This is the motor-side half of a mecanum wheel's hub, 80 diameter and 37.4 wide. Datum: the wheel's centre, z along the axle towards the motor, mm.

Nine steel pins, 3 × 45, have their middles at z 0 on a 32.25 radius, slanted 45° as a right-hand helix. Their other ends are already fixed in the outer half when this half comes on along the axle. Rollers on them are 36.8 long and 15.5 thick.

The outer half meets it at z 0. Two 2.2 tapping screws come through at radius 14, opposite each other, the first 8° anticlockwise from a pin's middle as seen from the motor, with round locating seats 4.5 to 4.7 wide and 1.7 deep. A hexagon shaft coupling, 12.7 across flats, ends at z 2.2; an M4 screw runs through the centre.

Loads: 0.64 N·m, and 100 N on one roller. The wheel may lean 6° without the hub touching the floor. 4,000 a year.

Nine slanted supports, a hexagon socket and screw bosses in one piece call for a moulding, and 30% glass-filled PA6 gives it the stiffness. The half has to come down along the axle over pins that already stand at 45°, so round holes are impossible. Each pin gets a pocket 3.2 mm wide, elongated the way the pin slants, with a tapered lead-in. The same shape lets the mould open straight.

Each pocket sits in a rounded lobe whose face is square to its roller and 0.2 mm clear of it, with a web behind. The lobes reach a radius of 38.25 mm. At 6° of lean that leaves only about 0.3 mm to the floor before play and squash, so grazing there is to be tested.

The hexagon socket is 12.9 mm across flats and 8.8 mm deep. Its six flats share 0.64 N·m at about 30 N each. A 2.2 mm web closes it for the M4 screw. Two hollow pegs, 1.5 mm long, centre the halves and take the tapping screws. A dished drum with a 2.4 mm floor joins it all.

The part in FreeCAD (millimetres):

```python
"""Inner hub right."""

import math

import FreeCAD as App
import Part
from FreeCAD import Vector

CLEAR = {2: 2.2, 2.5: 2.8, 3: 3.4, 4: 4.3}  # clearance holes
WHEEL_R = 40
WHEEL_W = 37.4
ROLLERS = 9
ROLLER_ANGLE = 45
ROLLER_R = 7.75
ROLLER_CIRCLE = WHEEL_R - ROLLER_R
CORE_L = 36.8
PIN_L = 45
PIN_POCKET = 3.2
LOBE_R, LOBE_TAPER, LOBE_BACK, LOBE_SINK, LOBE_UNDER = 4.3, 1, 1.5, 0.7, {"outer": 11.3, "inner": 12.4}
LOBE_REACH, LOBE_CROWN, LOBE_BLEND = WHEEL_R - 1.75, 13, 3  # the lobes just clear the floor at 6 degrees of lean, before play and squash
LOBE_FACE = CORE_L / 2 + 0.2
HUB_PARTING = (LOBE_FACE + LOBE_BACK) * math.cos(math.radians(ROLLER_ANGLE))
HUB_WALL, HUB_WEB, DRUM_R, RIM_R, FLANGE_SLOPE = 2.4, 2.2, 23.8, 25.6, 24
VALLEY = ((26.5, 13.5, 0), (26.5, 9, 3), (34.5, -6, 0), (WHEEL_R, -10, 0), (WHEEL_R, 13.5, 0))  # x, y and corner radius, about one roller
DISH_R = 22.3
DISH_FLOOR = 11
HUB_SCREW_R = 14
HUB_SCREW_ANGLE = 8
COUPLING_AF = 12.7
X, Y, Z = Vector(1, 0, 0), Vector(0, 1, 0), Vector(0, 0, 1)


def level(z):
    return App.Placement(Vector(0, 0, z), App.Rotation())


def above(shape, plane):
    """The part of a shape on the +z side of a placement."""
    space = Part.makeBox(200, 200, 100, Vector(-100, -100, 0))
    return shape.common(space.transformed(plane.toMatrix()))


def outline(points, radii, grow=0):
    """A closed polygon with rounded corners, offset outwards by grow if it is convex."""
    corners = []
    for i, (p, r) in enumerate(zip(points, radii)):
        a = (points[i - 1] - p).normalize()
        b = (points[(i + 1) % len(points)] - p).normalize()
        half = a.getAngle(b) / 2
        middle = (a + b).normalize()
        p = p - middle * (grow / math.sin(half))
        if r:
            r += grow
            run = r / math.tan(half)
            corners.append((p + a * run, p + middle * (r / math.sin(half) - r), p + b * run))
        else:
            corners.append((p, None, p))
    edges = []
    for i, (first, mid, last) in enumerate(corners):
        if mid is not None:
            edges.append(Part.Arc(first, mid, last).toShape())
        edges.append(Part.LineSegment(last, corners[(i + 1) % len(corners)][0]).toShape())
    return Part.Wire(edges)


def tapered(points, radii, height, taper):
    """A horizontal convex outline extruded along z; a negative taper widens it."""
    far = outline(points, radii, -abs(height) * math.tan(math.radians(taper)))
    return Part.makeLoft([outline(points, radii), far.translated(Vector(0, 0, height))], True, True)


def roller_frame(hand):
    return App.Placement(Vector(ROLLER_CIRCLE, 0, 0), App.Rotation(X, -hand * ROLLER_ANGLE))


def hub_screws(hand):
    angles = [math.radians(a - hand * HUB_SCREW_ANGLE) for a in (0, 180)]
    return [Vector(HUB_SCREW_R * math.cos(a), HUB_SCREW_R * math.sin(a), 0) for a in angles]


def lobe(hand, under):
    """One lobe: a round finger, faced square to its roller, its tip eased inside the wheel's radius."""
    frame, taper, length = roller_frame(hand), math.radians(LOBE_TAPER), 15
    centre = frame.multVec(Vector(-LOBE_SINK, 0, LOBE_FACE + LOBE_BACK))
    base = centre + Vector(LOBE_R * math.sin(taper), 0, 0)
    ball = Part.makeSphere(LOBE_R)
    ball.Placement = App.Placement(centre, App.Rotation(Z, 180))
    tooth = above(ball, App.Placement(base, App.Rotation(Y, 90)))
    tooth = tooth.fuse(Part.makeCone(LOBE_R * math.cos(taper), LOBE_R * math.cos(taper) + length * math.tan(taper),
                                     length, base, Vector(-1, 0, 0)))

    crown_x = LOBE_REACH - LOBE_CROWN
    low, high = HUB_PARTING - LOBE_CROWN, HUB_PARTING + LOBE_CROWN
    crown = Part.Wire([
        Part.LineSegment(Vector(0, 0, low), Vector(crown_x, 0, low)).toShape(),
        Part.Arc(Vector(crown_x, 0, low), Vector(LOBE_REACH, 0, HUB_PARTING), Vector(crown_x, 0, high)).toShape(),
        Part.LineSegment(Vector(crown_x, 0, high), Vector(0, 0, high)).toShape(),
        Part.LineSegment(Vector(0, 0, high), Vector(0, 0, low)).toShape(),
    ])
    tooth = tooth.common(Part.Face(crown).revolve(Vector(0, 0, 0), Z, 360))
    rim = [e for f in tooth.Faces if isinstance(f.Surface, Part.Toroid) for e in f.Edges]
    tooth = tooth.makeFillet(LOBE_BLEND, rim)

    tooth = tooth.cut(Part.makeCylinder(DISH_R + 2, 2 * WHEEL_W, Vector(0, 0, -WHEEL_W)))
    tooth = above(tooth, App.Placement(Vector(0, 0, WHEEL_W / 2), App.Rotation(X, 180)))
    tooth = above(tooth, level(under))
    tooth = above(tooth, frame * level(LOBE_FACE))
    return above(tooth, App.Placement(Vector(0, hand * 18, 12), App.Rotation(X, hand * 24)))  # clears the next roller


def round_the_hub(feature):
    return [feature.rotated(Vector(0, 0, 0), Z, 360 * k / ROLLERS) for k in range(ROLLERS)]


def pin_pocket(hand):
    """In a lobe of the inner half, which comes down along the axle over the pin's free end"""
    wide, end, throat = PIN_POCKET / 2, PIN_L / 2 + 0.2, LOBE_UNDER["inner"] + 0.7
    a, b = Vector(-wide, 0, end), Vector(-wide, hand * 10, end)
    c, d = Vector(wide, hand * 10, end), Vector(wide, 0, end)
    slot = Part.Wire([
        Part.LineSegment(a, b).toShape(),
        Part.LineSegment(b, c).toShape(),
        Part.LineSegment(c, d).toShape(),
        Part.Arc(d, Vector(0, -hand * wide, end), a).toShape(),
    ])
    pocket = Part.Face(slot).extrude(Vector(0, 0, LOBE_FACE - 3 - end))
    pocket = pocket.transformed(roller_frame(hand).toMatrix())

    start, reach = (hand * s * math.cos(math.radians(ROLLER_ANGLE)) for s in (LOBE_FACE - 5, end + wide))
    plan = [Vector(ROLLER_CIRCLE - wide, start, throat), Vector(ROLLER_CIRCLE + wide, start, throat),
            Vector(ROLLER_CIRCLE + wide, reach, throat), Vector(ROLLER_CIRCLE - wide, reach, throat)]
    radii = [1.5] * 4
    pocket = pocket.common(Part.Face(outline(plan, radii)).extrude(Vector(0, 0, WHEEL_W / 2 - throat)))
    return pocket.fuse(tapered(plan, radii, -1.5, -25)).removeSplitter()  # lead-in


def valley(hand, height):
    """The flange's notch from the web behind one lobe to the face of the next."""
    points = [Vector(x, hand * y, HUB_PARTING) for x, y, _ in VALLEY]
    return tapered(points, [r for _, _, r in VALLEY], height, -2)


def hub_blank(hand, half):
    """What both halves of a hub share: drum, dish, lobes, and a conical flange that runs out in a web behind each lobe."""
    floor, top = DISH_FLOOR - HUB_WALL, WHEEL_W / 2
    brim = RIM_R + (top - HUB_PARTING) / math.tan(math.radians(FLANGE_SLOPE))
    points = ((0, floor), (DRUM_R - HUB_WALL, floor), (DRUM_R - 2, 0), (DRUM_R, 0), (DRUM_R + 1.5, HUB_PARTING), (brim, HUB_PARTING),
              (RIM_R, top), (DISH_R + 1.9, top), (DISH_R + 0.3, top - 1.6),
              (DISH_R, DISH_FLOOR + 1), (DISH_R - 0.8, DISH_FLOOR + 1), (DISH_R - 0.9, DISH_FLOOR), (0, DISH_FLOOR))
    profile = outline([Vector(x, 0, z) for x, z in points], [0, 1, 0, 0, 1, 0, 0, 0, 0, 0, 0, 0, 0])
    hub = Part.Face(profile).revolve(Vector(0, 0, 0), Z, 360)
    hub = hub.cut(round_the_hub(valley(hand, top - HUB_PARTING)))  # the valleys between the webs
    return hub.fuse(round_the_hub(lobe(hand, LOBE_UNDER[half]))).removeSplitter()


hand = 1

floor, screws = DISH_FLOOR - HUB_WALL, hub_screws(-hand)
hub = hub_blank(hand, "inner")
hub = hub.cut(round_the_hub(pin_pocket(hand)))

added = [Part.makeCone(COUPLING_AF / 2 + 3, COUPLING_AF / 2 + 3.2, floor)]
for p in screws:  # bosses and pegs
    added.append(Part.makeCone(2.7, 2.9, floor, p))
    added.append(Part.makeCone(2.15, 2.25, 1.5, p - Vector(0, 0, 1.5)))
hub = hub.fuse(added).removeSplitter()

# socket for the 1/2 inch hexagon coupling
corner = (COUPLING_AF / 2 + 0.1) / math.cos(math.radians(30))
hexagon = [Vector(corner * math.cos(math.radians(60 * k)), corner * math.sin(math.radians(60 * k)), HUB_WEB) for k in range(6)]
hub = hub.cut(tapered(hexagon, [0] * 6, DISH_FLOOR - HUB_WEB, -0.5))
hub = hub.cut(Part.makeCone(COUPLING_AF / 2, COUPLING_AF / 2 + 1.2, 1.2, Vector(0, 0, DISH_FLOOR - 1.2)))
hub = hub.cut(Part.makeCylinder(CLEAR[4] / 2, 2 * DISH_FLOOR, Vector(0, 0, -DISH_FLOOR)))
hub = hub.cut([Part.makeCone(0.92, 0.82, floor + 1.7, p - Vector(0, 0, 1.5)) for p in screws])

result = hub.removeSplitter()
Part.show(result)
```
